Bearing block for the driven end of a ball screw slide. x runs inward from the body's end, z up from its underside.
- Body: channel 47 mm wide inside, walls to z 43. Its floor has a seat at z 6, from y −22 to 22.2, 27 long; the edge at −22 lines up with the rail. Two 4.5 mm holes for M4 screws from below come up through the seat at x 9, y ±16.
- Screw axis at y 0, z 37, parallel to the rail. Two angular contact bearings, 8 x 19 x 6, lie from x 6.3 to 18.3 and are clamped from inside by a plate with M3 screws at y ±13. A lock nut, 15 over corners, turns at x −6 to 3.
- Inside, two bumpers with M3 studs at y ±17.5, z 47.5; 1.7 kN together.
- Outside at x 0, a motor bracket: M4 at y ±18, z 26 and 39.
- A top cover rests at z 53, M3 at x 7.5.
- Screw thrust 250 N.
- 1,000 a year.

The screw must lie in line with the rail, so the foot and the bearing seat have to agree. I mill the block from 6061 and finish both in one set-up. The foot is 44 mm wide in its 44.2 mm seat and is held against the edge at y −22 while two M4 screws from below are tightened.

The block is 18 mm long. Its 19 H7 seat is 11.7 mm deep for 12 mm of bearings, so they stand 0.3 mm proud and the plate really clamps them. The lip behind has a 16 mm bore, which the lock nut's corners clear.

Above the channel the block widens to 55 mm and laps over the walls with 0.3 mm of air, so only the foot sets its height. The cover's M3 hole comes down over the bearing seat. I keep it to 5.6 mm with a flat floor and 4.8 mm of thread, which leaves 0.9 mm of metal.

The model, in CadQuery:

```python
"""Drive block."""

import cadquery as cq

PITCH = {3: 0.5, 4: 0.7, 5: 0.8, 6: 1, 8: 1.25}  # ISO 261 coarse threads
LEAD_IN = 0.5  # chamfer of bores, spigots and shaft ends


def grid(us, vs):
    return [(u, v) for u in us for v in vs]


def both(size):
    return -size, size


BUMPER_D, BUMPER_THREAD, BUMPER_STUD = 8, 3, 5  # a pair takes 6 J; the carriage and its drive bring 5 J
BEARINGS = {"6000": (10, 15.1, 26, 8), "698": (8, 11.5, 19, 6), "719/8": (8, 11.5, 19, 6)}  # ISO 15: bore, inner ring, outside, width
OUTER_RING = 1.5  # what a lip or a spacer may cover of it
BODY_HALF = 27.5
BODY_HEIGHT = 43
BODY_WALL = 4
END_FLOOR = 6
END_FOOT, END_FOOT_TOP, END_COVE = 22, 9, 6.5  # each block's foot is pushed against the near edge of its seat, which lines the screw up with the rail
END_LENGTH, END_TOP, END_HALF, END_LAP = 18, 53, BODY_HALF - BODY_WALL - 0.3, BODY_HEIGHT + 0.3
SCREW_Z = 37
SEAT_D, RETAINER_SPOTS, RETAINER_NIP = BEARINGS["698"][2], grid([0], both(13)), 0.3  # the nip is more than two bearings lack of their width
SEAT_LIP, THRUST_SEAT = SEAT_D - 2 * OUTER_RING, END_LENGTH + RETAINER_NIP - 2 * BEARINGS["719/8"][3]
SLIDER_HALF = 22.5

# Blind taps: the way the face looks, its level, spots in the other two coordinates, thread, depth, run-out
END_TAPS = ("-Z", END_FLOOR, grid([END_LENGTH / 2], both(16)), 4, 10)
LID_TAP = ("+Z", END_TOP, [(7.5, 0)], 3, 4.8, 1.6)  # for a bottoming tap: the hole ends above the bearing seat
BUMPER_ROOM = 1  # the side pads overhang the slider and pass outside the bumpers
BUMPER_TAPS = ("+X", END_LENGTH, grid(both(SLIDER_HALF - BUMPER_ROOM - BUMPER_D / 2), [47.5]), BUMPER_THREAD, BUMPER_STUD + 1)
RETAINER_TAPS = ("+X", END_LENGTH, [(x, SCREW_Z + y) for y, x in RETAINER_SPOTS], 3, 8)
BRACKET_TAPS = ("-X", 0, grid(both(18), (26, 39)), 4, 8)


def tap(body, out, level, spots, d, depth, run_out=3):
    """Cuts blind threads in the body. The core is drilled deeper by the run-out, in pitches."""
    face = cq.Workplane({"X": "YZ", "Z": "XY"}[out[1]]).workplane(offset=level).pushPoints(spots)
    inward = -1 if out[0] == "+" else 1
    thread = face.circle(d / 2).extrude(inward * depth)
    core = face.circle((d - PITCH[d]) / 2).extrude(inward * (depth + run_out * PITCH[d]))
    return body.cut(thread).cut(core)


def end_block(waist=END_HALF):
    """An end block stands in its seat in the channel's floor and laps over the walls."""
    lap = cq.Workplane(origin=(0, 0, END_LAP)).box(
        END_LENGTH, 2 * BODY_HALF, END_TOP - END_LAP, centered=(False, True, False)
    )
    stem = cq.Workplane(origin=(0, 0, END_FLOOR)).box(
        END_LENGTH, 2 * waist, END_LAP - END_FLOOR, centered=(False, True, False)
    )
    coves = (
        cq.Workplane("YZ")
        .pushPoints(grid(both(END_FOOT + END_COVE), [0]))
        .slot2D(2 * END_FOOT_TOP + 2 * END_COVE, 2 * END_COVE, 90)
        .extrude(END_LENGTH)
    )
    return (
        lap.union(stem)
        .edges("|X and >Z").fillet(4)
        .cut(coves)
        .edges("|X and <Z").chamfer(LEAD_IN)
    )


block = (
    end_block()
    .copyWorkplane(cq.Workplane("YZ", origin=(END_LENGTH, 0, SCREW_Z)))
    .cboreHole(SEAT_LIP, SEAT_D, END_LENGTH - THRUST_SEAT)  # two 719/8 bearings, H7
    .faces(">X").edges(cq.selectors.RadiusNthSelector(-1)).chamfer(LEAD_IN)
)
for taps in (END_TAPS, LID_TAP, BUMPER_TAPS, RETAINER_TAPS, BRACKET_TAPS):
    block = tap(block, *taps)

result = block
```
